Each of a remote's two control sticks needs a cover that turns with the bought lever, hides the opening round it and carries a thumb knob. 400,000 a year.

Heights are from the lever's pivot.

- Lever: 4 mm round with one flat 1.4 mm from the axis, free from 6.5 to 10.
- Above the pivot, the lever's housing reaches 10.5 mm from it. Below, the housing's upright corners stand 10.24 mm from the upright lever's axis, down to height -7.
- Opening in the shell: 21.2 mm across at height 7.5, widening upward.
- Under the shell, a conical face slopes from radius 11.1, height 6.7, to radius 11.9, height 7.1. The cover must stop there at 25°, because the lever's own gate at 30° is weak. Below the cone there is room to radius 14.
- Knob: seats at 17.5, with a 3.35 mm bore 3.2 mm deep.
- A thumb pushes sideways with 10 N at height 23.
- It must not pull off in use.

A sphere centred on the pivot keeps the same gap at every angle. At 12.5 mm radius it passes the opening's edge with 0.48 mm to spare, and its 1.2 mm wall leaves 0.8 mm over the lever's housing. With the stick 25° over, the wall's lower edge dips to height -4.4 and clears the housing's corners by only 0.16 mm; they would meet at 27°. Being wider than the opening, it can't pull out.

The stop is a brim of 13.5 mm radius. With the stick 25° over, the cone's line on the side away from the lean passes 1.4 mm from the pivot, so the brim's top is at 1.4 and bears along that line.

A D-shaped socket with three crush ribs grips the lever without glue. The neck is 5.3 mm at its root: 10 N x 10.8 mm over 14.6 mm³ is 7 MPa. On top, a 3.2 mm pin takes the knob; there 10 N x 5.5 mm over 3.2 mm³ is 17 MPa.

It is ABS, injection moulded, which suits pressing and gluing. A core up the neck thins the thick middle against sink marks. It parts under the brim, where line and gate are hidden.

The part in CadQuery (millimetres):

```python
"""Stick dome."""

import math
import cadquery as cq

RIB_DRAFT = 0.6  # degrees, on ribs and bosses and in bores
PLAY = 0.1  # between moulded pieces that lie against each other
RIB_PRESS = 0.09
DOME_R = 12.5
NECK_D = 5.4
KNOB_Z = 17.5
KNOB_PIN, BRIM_R, BRIM_Z = 3.2, 13.5, (0.4, 1.4)  # the dome's brim stops the stick on the front shell
MODULE_SHAFT = 4
MODULE_TOP = 11


def slant(height, angle):
    return abs(height) * math.tan(math.radians(angle))


def polar(radius, angle):
    return radius * math.cos(math.radians(angle)), radius * math.sin(math.radians(angle))


def post(at, d, tip, root, draft=RIB_DRAFT):
    """A drafted boss or core pin along z, d across at its tip."""
    cone = cq.Solid.makeCone(
        d / 2 + slant(tip - root, draft),
        d / 2,
        abs(tip - root),
        cq.Vector(at[0], at[1], root),
        cq.Vector(0, 0, 1 if tip > root else -1),
    )
    return cq.Workplane(obj=cone)


def pin(d, foot, top):
    """A peg with a lead-in."""
    return cq.Workplane("XY", origin=(0, 0, foot)).circle(d / 2).extrude(top - foot).faces(">Z").chamfer(0.25)


def d_section(d, flat):
    """A shaft's section with one flat, that far from the axis."""
    return cq.Sketch().circle(d / 2).push([(-flat - d / 2, 0)]).rect(d, d, mode="s").reset()


MODULE_FLAT = 1.4
MODULE_SEAT = 6.5

inner_r = DOME_R - 1.2
stick = (
    cq.Workplane("XZ")
    .moveTo(math.sqrt(inner_r**2 - BRIM_Z[0] ** 2), BRIM_Z[0])
    .lineTo(BRIM_R, BRIM_Z[0])
    .lineTo(BRIM_R, BRIM_Z[1])
    .lineTo(math.sqrt(DOME_R**2 - BRIM_Z[1] ** 2), BRIM_Z[1])
    .threePointArc(polar(DOME_R, 45), (0, DOME_R))
    .lineTo(0, inner_r)
    .threePointArc(polar(inner_r, 45), (math.sqrt(inner_r**2 - BRIM_Z[0] ** 2), BRIM_Z[0]))
    .close()
    .revolve(360, (0, 0, 0), (0, 1, 0))
    .union(post((0, 0), NECK_D - 0.2, KNOB_Z, DOME_R - 0.6))
    .union(pin(KNOB_PIN, KNOB_Z, KNOB_Z + 3))
    .union(post((0, 0), MODULE_SHAFT + 2.6, MODULE_SEAT, inner_r))  # sits on the module's lever
)

# three crush ribs grip the lever; the shell's opening keeps the dome from coming off
ribs = [
    polar(r - RIB_PRESS / 2 + 0.5, angle)
    for r, angle in ((MODULE_SHAFT / 2, 60), (MODULE_FLAT, 180), (MODULE_SHAFT / 2, 300))
]
socket = d_section(MODULE_SHAFT + PLAY, MODULE_FLAT + PLAY / 2).push(ribs).circle(0.5, mode="s").reset()
stick = stick.cut(cq.Workplane("XY").placeSketch(socket).extrude(MODULE_TOP - 1))
stick = stick.cut(post((0, 0), 1.5, KNOB_Z - 1.5, MODULE_SEAT))  # cores the neck

result = stick
```
